Root of an exoskeleton's leg: it turns in the hip housing, is pushed by two links, and carries the hinge on which the leg swings out sideways.

Datum: middle of the hip axis; x along it, y back, z up, wearer standing.

- Pivot pin 25 mm, pressed in; its 28 mm collar lies 9.5 to 11.2 mm from the middle, on either side. Thrust washers 38 mm wide bear at x ±11.5.
- Crank pin 10 mm, pressed in, 45 mm from the axis, 9° above +y.
- Swing hinge: bush 12 × 30 mm along y, at z = −72. At 45° a flat floor 16.5 mm from its axis must stop the swing.
- Guard plates: two M3 a side, at (y, z) = (−4.5, −35.5) and (−11, −29).
- The housing's mouth must stay closed to fingers; its nose has an arc slot 7 mm wide on radius 54.
- The hip turns from −20° (extension) to 135° (flexion). The crank is its end stop: a flat at z = 19 lands on the housing's nose at −23°, and the front face at y = −15 at 137°.
- Loads: up to 189 N m about x, at full flexion; 90 N m about y.
- One piece for both legs; 140 a year.

The thrust washers set the thickness, 23 mm, and the hub, 38 mm across. I mill it in one piece from 7075-T6, since hub, crank arm and hinge all carry the same 189 N m.

Below the hub a tongue 30 mm deep and 23 mm wide reaches down to the swing hinge. The torque gives 189,000 / 3,450 = 55 MPa in the full section, and the 90 N m about y add 34 MPa. Across the bush's hole only 11 mm of width is left, which makes 115 MPa.

The tongue ends in a toe with two faces at 45°, each 16.5 mm from the hinge's axis. At the end of the swing one of them lies flat on the floor, so no edge digs in. Two faces, a collar recess on each side and threads on each side let the same piece serve both legs.

A rim 4 mm thick on radius 54 closes the housing's mouth as the hip turns, and runs through the slot with 1.5 mm on each side. A window is milled out between hub and rim.

The model, in FreeCAD:

```python
"""Hip crank. The thigh's root: crank, hub, a rim that keeps the housing's mouth shut at every angle, and the tongue of the swing-out hinge, whose toe stops the swing."""

import math
import FreeCAD as App
import Part
from FreeCAD import Vector

SIDES = {1: "left", -1: "right"}
SWING_OUT = 45
HIP_TILT = 15
SWING_DROP = 72
CRANK_R = 45
CRANK_HALF = 11.5
HUB_R = 19
TONGUE = 15
BUSH_D = 12
RIM_R = 54
RIM_T = 4
RIM_SPAN = (-55, 110)
HIP_GUARD_SCREWS = [(-4.5, -35.5), (-11, -29)]
CRANK_BORE = 24.97
PIN_PRESS = 9.97
HIP_CRANK = 24  # the crank's angle when the wearer stands straight
PIVOT_COLLAR = 28
COLLAR_X = 9.5
STOP_WALL, TOE_REACH = 16.5, 22.1
X = Vector(1, 0, 0)
Y = Vector(0, 1, 0)
PITCH = {3: 0.5, 4: 0.7, 5: 0.8, 6: 1, 8: 1.25, 16: 1.5, 18: 1}


def polar(radius, angle):
    return radius * math.cos(math.radians(angle)), radius * math.sin(math.radians(angle))


def on_x(y, z):
    return Vector(0, y, z)


def on_y(x, z):
    return Vector(x, 0, z)


def line(a, b):
    return Part.LineSegment(a, b).toShape()


def arc(a, b, c):
    return Part.Arc(a, b, c).toShape()


def rounded(before, corner, after, radius):
    """Start, middle and end of the arc that rounds a corner."""
    u = (before - corner).normalize()
    v = (after - corner).normalize()
    half = u.getAngle(v) / 2
    length = radius / math.tan(half)
    middle = (u + v).normalize() * (radius / math.sin(half) - radius)
    return corner + u * length, corner + middle, corner + v * length


def outline(corners, place):
    """A face through corners (x, y) or (x, y, radius)."""
    points = [place(*c[:2]) for c in corners]
    edges, ends = [], []
    for i, corner in enumerate(corners):
        if len(corner) > 2:
            start, middle, end = rounded(points[i - 1], points[i], points[(i + 1) % len(points)], corner[2])
            ends.append((start, middle, end))
        else:
            ends.append((points[i], None, points[i]))
    for i, (start, middle, end) in enumerate(ends):
        if middle is not None:
            edges.append(arc(start, middle, end))
        edges.append(line(end, ends[(i + 1) % len(ends)][0]))
    return Part.Face(Part.Wire(edges))


def pad(face, axis, half):
    return face.translated(axis * -half).extrude(axis * (2 * half))


def drill(part, point, way, d, depth, lead=0.0):
    """A hole, with a lead-in or countersink of 45 degrees."""
    part = part.cut(Part.makeCylinder(d / 2, depth, point, way))
    if lead:
        part = part.cut(Part.makeCone(d / 2 + lead, d / 2, lead, point, way))
    return part


def tap(part, point, way, d, depth):
    part = drill(part, point, way, d, depth)
    return drill(part, point, way, round(d - PITCH[d] + 0.01, 1), depth + 2 * PITCH[d])


def crank_bores(part, pin):
    part = drill(part, Vector(CRANK_HALF, 0, 0), X * -1, CRANK_BORE, 2 * CRANK_HALF)
    for side in SIDES:  # the pivot pin's collar stops on the side away from the wearer
        part = drill(part, Vector(side * CRANK_HALF, 0, 0), X * -side, PIVOT_COLLAR + 0.5, CRANK_HALF - COLLAR_X)
    return drill(part, Vector(CRANK_HALF, *pin), X * -1, PIN_PRESS, 2 * CRANK_HALF, 0.4)


def crank_face():
    """Hub, sector and rim, with a cutter's radius in the inside corners."""
    radius = 5
    outer, inner = RIM_R + RIM_T / 2, RIM_R - RIM_T / 2
    end = RIM_SPAN[1]

    # notch between the tongue and the sector's lower flank
    corner, far = on_x(TONGUE, -21), on_x(*polar(80, RIM_SPAN[0]))
    notch = rounded(on_x(TONGUE, -38), corner, far, radius)
    way = (far - corner).normalize()
    run = corner.dot(way)
    tip = corner + way * (math.sqrt(run**2 - corner.Length**2 + outer**2) - run)

    # centres of the radii between rim and sector, and between hub and tongue
    rim_y = math.sqrt((inner - radius) ** 2 - (HUB_R + radius) ** 2)
    rim_centre = on_x(rim_y, HUB_R + radius)
    hub_z = -math.sqrt((HUB_R + radius) ** 2 - (TONGUE + radius) ** 2)
    hub_centre = on_x(-TONGUE - radius, hub_z)
    rim_touch = rim_centre * (inner / (inner - radius))
    hub_touch = hub_centre * (HUB_R / (HUB_R + radius))

    rim_end = on_x(*polar(RIM_R, end)) + on_x(*polar(RIM_T / 2, end + 90))
    return Part.Face(Part.Wire([
        line(on_x(-TONGUE, -38), on_x(TONGUE, -38)),
        line(on_x(TONGUE, -38), notch[0]),
        arc(*notch),
        line(notch[2], tip),
        arc(tip, on_x(outer, 0), on_x(*polar(outer, end))),
        arc(on_x(*polar(outer, end)), rim_end, on_x(*polar(inner, end))),
        arc(on_x(*polar(inner, end)), on_x(*polar(inner, 70)), rim_touch),
        arc(rim_touch, rim_centre + on_x(*polar(radius, -30)), on_x(rim_y, HUB_R)),
        line(on_x(rim_y, HUB_R), on_x(0, HUB_R)),
        arc(on_x(0, HUB_R), on_x(-HUB_R, 0), hub_touch),
        arc(hub_touch, hub_centre + on_x(*polar(radius, 15)), on_x(-TONGUE, hub_z)),
        line(on_x(-TONGUE, hub_z), on_x(-TONGUE, -38)),
    ]))


toe = STOP_WALL / math.cos(math.radians(SWING_OUT))
shoulder = CRANK_HALF * math.tan(math.radians(SWING_OUT)) - SWING_DROP - toe
part = pad(outline([(0, -SWING_DROP - toe, 3), (CRANK_HALF, shoulder), (CRANK_HALF, -38), (-CRANK_HALF, -38), (-CRANK_HALF, shoulder)], on_y), Y, TONGUE)
bottom = -SWING_DROP - TOE_REACH
part = part.common(pad(outline([(-TONGUE, bottom, 6), (TONGUE, bottom, 6), (TONGUE, 0), (-TONGUE, 0)], on_x), X, CRANK_HALF))
part = part.fuse(pad(crank_face(), X, CRANK_HALF)).removeSplitter()
part = part.cut(pad(outline([(21, -4, 5), (53, -5, 5), (48, -24, 30), (33, -41, 5), (19, -20, 5)], on_x), X, CRANK_HALF))
part = crank_bores(part, polar(CRANK_R, HIP_CRANK - HIP_TILT))
for side in SIDES:
    for y, z in HIP_GUARD_SCREWS:
        part = tap(part, Vector(side * CRANK_HALF, y, z), X * -side, 3, 6)
part = drill(part, Vector(0, TONGUE, -SWING_DROP), Y * -1, BUSH_D, 2 * TONGUE, 0.4)

result = part
Part.show(result)
```
